- Job: front post of a welded column that carries a robot's overhanging tray; one on each side.
- Datum: top face of the steel foot plate it stands on; heights in mm. The foot is 44 wide.
- Top: a fore-and-aft rail, 31.75 wide, with its underside at 412.97.
- Front: the tray arm, 31.75 wide, butts on from 331 to 395, with a gusset under it down to 263.
- Inner side: a 31.75 mm cross tube, centred at 379.
- A plastic liner lies against the front face and is held by M4 screws at 152.5 and 215.5. The back of the wall can't be reached.
- Load: 600 N on the tray, 450 of it from someone leaning, half to each side, 329 ahead of the post's centre.
- 300 a year. The column is painted as a whole.

Half of 600 N at 329 mm is 99 N m, and I let this post take all of it. A square steel tube of 31.75 mm with 2 mm wall matches the width of arm and rail, so the welds run along flush sides. It also fits on the 44 mm foot, with 6 mm each side for the weld.

The weakest place is at the liner screws, where a 6 mm hole goes through the front wall. About 1,800 mm³ of section modulus remains there, so the stress is 55 MPa, far below S235's yield of 235.

The post is sawn square to 412.97 mm from stock tube; S235 welds without preparation. A 2 mm wall is too thin for an M4 thread and closed behind, so the two holes take blind rivet nuts. Each has a small countersink, so that the nut's head lies flush and the liner sits flat. They are drilled after welding, in a jig. But foot and rail close the post's ends, so the lower hole is started at 3 mm before welding, to let the hot air out, and opened to 6 mm in the jig.

CAD program (build123d, mm):

```python
"""Front upright, drawn lying down: y is the height above the foot plate, and the front face looks toward +z."""

from build123d import *

Z_DECK = 663
Z_TRAY = 613
Z_BAY = 325
BLACK_WALL = 4
RIM_PAD_T = 4
Z_SLOT_TOP = 200
PLATE = 4.76
TUBE = 31.75
TUBE_WALL = 2
TUBE_R = 4
LEAD_IN = 0.5
RIVET_NUT_D = 6
Z_LOAD = Z_SLOT_TOP + PLATE
Z_TRAY_SUB, Z_DECK_SUB, Z_BAY_SUB = (z - BLACK_WALL - PLATE for z in (Z_TRAY, Z_DECK, Z_BAY - RIM_PAD_T))  # undersides
Z_FOOT = Z_LOAD + PLATE
UPRIGHT_L = Z_DECK_SUB - TUBE - Z_FOOT
LINER_SCREW_Z = (362, 425)
DOWN = (Align.CENTER, Align.CENTER, Align.MAX)


def on_top(points, z):
    return [Location((x, y, z)) for x, y in points]


def from_below(points, z):
    return [Location((x, y, z), (180, 0, 0)) for x, y in points]


def holes(places, d, depth):
    with Locations(*places):
        Cylinder(d / 2, depth, align=DOWN, mode=Mode.SUBTRACT)


height = TUBE
y0 = 0
y1 = UPRIGHT_L
top = [z - Z_FOOT for z in LINER_SCREW_Z]
under = ()

with BuildPart() as part:
    with BuildSketch(Plane.XZ.offset(-y1)):
        RectangleRounded(TUBE, height, TUBE_R)
        RectangleRounded(TUBE - 2 * TUBE_WALL, height - 2 * TUBE_WALL, TUBE_R - TUBE_WALL, mode=Mode.SUBTRACT)
    extrude(amount=y1 - y0)
    for seat in on_top([(0, y) for y in top], height / 2) + from_below([(0, y) for y in under], -height / 2):
        holes([seat], RIVET_NUT_D, TUBE_WALL)
        with Locations(seat):
            Cone(RIVET_NUT_D / 2, RIVET_NUT_D / 2 + LEAD_IN, LEAD_IN, align=DOWN, mode=Mode.SUBTRACT)

result = part.part
```
